A robot's turning stop is a block that slides sideways between two crush tubes. This part is the rail on which block and tubes sit.

Measured along the rail from its middle, in mm:
- Two cast posts with Ø20.2 bores, from 202 to 250 on each side.
- The block, 44 wide with a 20.4 bore, slides 50 either way. A groove in the casting keeps it from twisting.
- A crush tube, Ø28 outside and 22 inside, stands on each post's inner face. It must stay there when the block moves away. Each tube has a Ø5 cross hole 10 from its post.
- An M6 set screw in one post, at 234, may press on the rail.
- In a crash the tubes press on the posts; the rail only guides.
- Outdoor-grade rust protection isn't needed, but the place is dusty and damp.

Needed: 200 a year.

The rail guides and carries no crash force, so a plain bar is enough: Ø20 bright C45, sawn to length. Bright bar is already round and smooth enough for a block with 0.4 mm of play, and it needs no turning. Zinc plating keeps damp off.

It is 500 long and ends flush with the posts' outer faces, so both bores hold it over their full 48. Both ends have a 1 mm chamfer to enter block, tubes and posts in one push.

Two Ø5 holes go across it, 192 from the middle on each side, in line with those in the tubes. A spring pin through tube and rail keeps each tube against its post, and it also stops the rail from sliding out. The set screw in the post takes up the 0.2 mm of play there, so that the rail doesn't turn or rattle. It needs no flat.

The part in FreeCAD (millimetres):

```python
"""Stop pin."""

import FreeCAD as App
import Part
from FreeCAD import Vector

LEAD = 1  # chamfer at both ends of the rail; cut edges that are drawn square are broken 0.2 to 0.5, in the tumbler or by hand

J1_CRUSH_TUBE = 130
STOP_TRAVEL = 50
STOP_WIDTH = 44
STOP_PIN_D, SPRING_PIN, SPRING_PIN_AT = 20, (5, 28), 10  # a spring pin holds each buffer on the rod, so far from its post
STOP_POST, STOP_POST_Y = (40, 48), STOP_TRAVEL + STOP_WIDTH / 2 + J1_CRUSH_TUBE  # its section and its inner face

STOP_PIN_END = STOP_POST_Y + STOP_POST[1]


def cross_holes(d, heights):
    """For the spring pins."""
    return [Part.makeCylinder(SPRING_PIN[0] / 2, d + 2, Vector(-d / 2 - 1, 0, z), Vector(1, 0, 0)) for z in heights]


pin = Part.makeCylinder(STOP_PIN_D / 2, 2 * STOP_PIN_END, Vector(0, 0, -STOP_PIN_END))
pin = pin.makeChamfer(LEAD, [e for e in pin.Edges if isinstance(e.Curve, Part.Circle)])

result = pin.cut(cross_holes(STOP_PIN_D, (SPRING_PIN_AT - STOP_POST_Y, STOP_POST_Y - SPRING_PIN_AT)))
Part.show(result)
```
